- Carries one of four turning nuts that raise a sander's table on screws. Heights count from the top of the steel shelf on which it stands.
- Nut: bronze, with a 39.92 mm journal that passes down through a 42 mm hole in the shelf. Its collar, 57 mm across and 12 mm thick, rests on a thrust bearing 51108 (40 × 60 × 13 mm).
- Grease: must reach a cross hole in the nut at 31 mm.
- Load: 4.0 kN down. Both drums pressing on a narrow panel at one side put 3.1 kN on this corner, and a quarter of the table and panel adds 0.95 kN.
- Chain: its two runs pull the nut sideways by up to 2 × 39 N m / 42.6 mm = 1.8 kN, 37.6 mm below the shelf's top.
- Speed: 68 rpm, in short moves.
- Above: a rubber boot with a 74 mm foot stands on it; top at most 82 mm high.
- Shelf: 116 mm wide.
- Fine wood dust; greased monthly.
- 600 a year.

The housing has to take the table's weight through a thrust bearing and hold the nut upright against the chain.

- **Material and process:** sand-cast iron. At 600 a year a pattern pays, and little metal is cut away. Greased iron also runs well against bronze, so no bush is needed.
- **Journal bore, 40 mm, 42 mm long:** the chain pulls below it, which presses the nut against the bore's top edge with up to 1.8 × 37.6 / 42 = 1.6 kN. Half the length would double that.
- **Bearing seat, 60.2 mm:** bored in the same chucking as the journal, so the two are square to each other.
- **Height, 70 mm:** bearing and collar end at 42 + 13 + 12 = 67 mm, so the boot stands clear of the turning collar.
- **Body, 76 mm:** leaves a 7.9 mm wall round the bearing and a full seat for the boot.
- **Foot, 110 × 13 mm:** fits the shelf. Four M8 screws on a 94 mm circle keep their heads clear of the body.
- **Grease nipple:** at 31 mm, level with the nut's hole. The nut stops at any angle, so a ring groove in the bore, 5 mm wide and 1.5 mm deep, leads grease round to that hole. In a plain bore grease reaches it only when it happens to face the nipple: through the 0.04 mm gap round the journal grease escapes at the bore's top, 11 mm away, before it gets round to the far side, 63 mm away. Above the groove 8.5 mm of bore is left to bear the nut.

CAD program (CadQuery, mm):

```python
"""Lift housing."""

import cadquery as cq

CLEAR = {3: 3.4, 4: 4.5, 5: 5.5, 6: 6.6, 8: 9, 10: 11, 12: 13.5, 14: 15.5, 16: 17.5, 20: 22}  # ISO 273, medium
HOUSING_H = 70
THRUST_Z = 42
HOUSING_PCD = 94
NIPPLE_Z = 31

# Turned body with its flange
body = (
    cq.Workplane("XZ")
    .moveTo(20, 0)
    .lineTo(55, 0)
    .lineTo(55, 13)
    .lineTo(40, 13)
    .tangentArcPoint((38, 15), relative=False)
    .lineTo(38, HOUSING_H - 1)
    .lineTo(37, HOUSING_H)
    .lineTo(30.1, HOUSING_H)
    .lineTo(30.1, THRUST_Z)  # seat of a 51108
    .lineTo(20, THRUST_Z)
    .lineTo(20, NIPPLE_Z + 2.5)  # ring groove, leads grease round to the nut's hole
    .lineTo(21.5, NIPPLE_Z + 2.5)
    .lineTo(21.5, NIPPLE_Z - 2.5)
    .lineTo(20, NIPPLE_Z - 2.5)
    .close()
    .revolve(360, (0, 0), (0, 1))
)

# Flange bolt holes
body = (
    body.copyWorkplane(cq.Workplane("XY", origin=(0, 0, 13)))
    .polarArray(HOUSING_PCD / 2, 45, 360, 4)
    .hole(CLEAR[8], 13)
)

# Grease nipple hole with its spot face
body = (
    body.copyWorkplane(cq.Workplane("XZ", origin=(0, -38, NIPPLE_Z)))
    .cboreHole(6, 10, 1, 20)
)

result = body
```
